A stacker's fork carriage has an upright side piece on each side, and we need 800 a year. Each holds two mast rollers and joins them to the plate behind which the forks start.

Heights count from the floor with the forks down, depths from the rollers' axes, positive toward the load. The rollers sit on weld-on stubs with 20 mm spigots, 8 long, at heights 130 and 560. The back plate's near face is at depth 168 and its top at 585. A cross plate that takes the lift chains meets the inner face between depths 30 and 75, at heights 200 to 220. A fork rib is welded to the outer face from depth 75 on, up to 420. Ties of the mast pass in front at depth -31.

With a full load the two rollers push with 11 kN each, in opposite directions. All neighbours are weldable steel.

The load tries to tip the carriage out of the mast, and this piece turns that into a pair of roller forces. A flat plate on edge is stiff in just that direction, so it is cut from 20 mm S355 by laser and welded in.

It reaches from depth -24, 7 clear of the mast's ties, to the back plate at 168. It runs from height 100 up to 585, level with the back plate's top. Two 20.2 holes locate the stubs' spigots for welding, so the rollers' spacing comes from the laser.

The middle does little work, so a 90 x 190 window with 30 corners takes weight out. The strip in front of it is 49 wide. If the plate had no help from its neighbours, half the roller force would bend each strip with 5.5 kN x 95, which is 65 MPa in the front one, and the couple adds 16. That is far under S355's yield.

The model, in CadQuery:

```python
"""Carriage cheek. x is the brief's depth plus 55, so the rollers' axes lie at x = 55; y is the height from the floor."""

import cadquery as cq

MAST_Y = 55
CARRIAGE_ROLLER_Z = (130, 560)
STUB_HOLE = 20.2
FORK_TOP = 90
FORK_HEEL = 235
BACKREST_T = 12
BACKREST_TOP = 585
BACKREST_Y = FORK_HEEL - BACKREST_T
CARRIAGE_T = 20
CARRIAGE_FRONT = 31

foot = FORK_TOP + 10
window = (
    cq.Workplane("XY")
    .center(125, 365)
    .rect(90, 190)
    .extrude(CARRIAGE_T)
    .edges("|Z")
    .fillet(30)
)
cheek = (
    cq.Workplane("XY", origin=(CARRIAGE_FRONT, foot, 0))
    .rect(BACKREST_Y - CARRIAGE_FRONT, BACKREST_TOP - foot, centered=False)
    .extrude(CARRIAGE_T)
    .edges("|Z and <X")
    .fillet(20)
    .faces(">Z")
    .workplane(origin=(0, 0, 0))
    .pushPoints([(MAST_Y, z) for z in CARRIAGE_ROLLER_Z])
    .hole(STUB_HOLE)
    .cut(window)
)

result = cheek
```
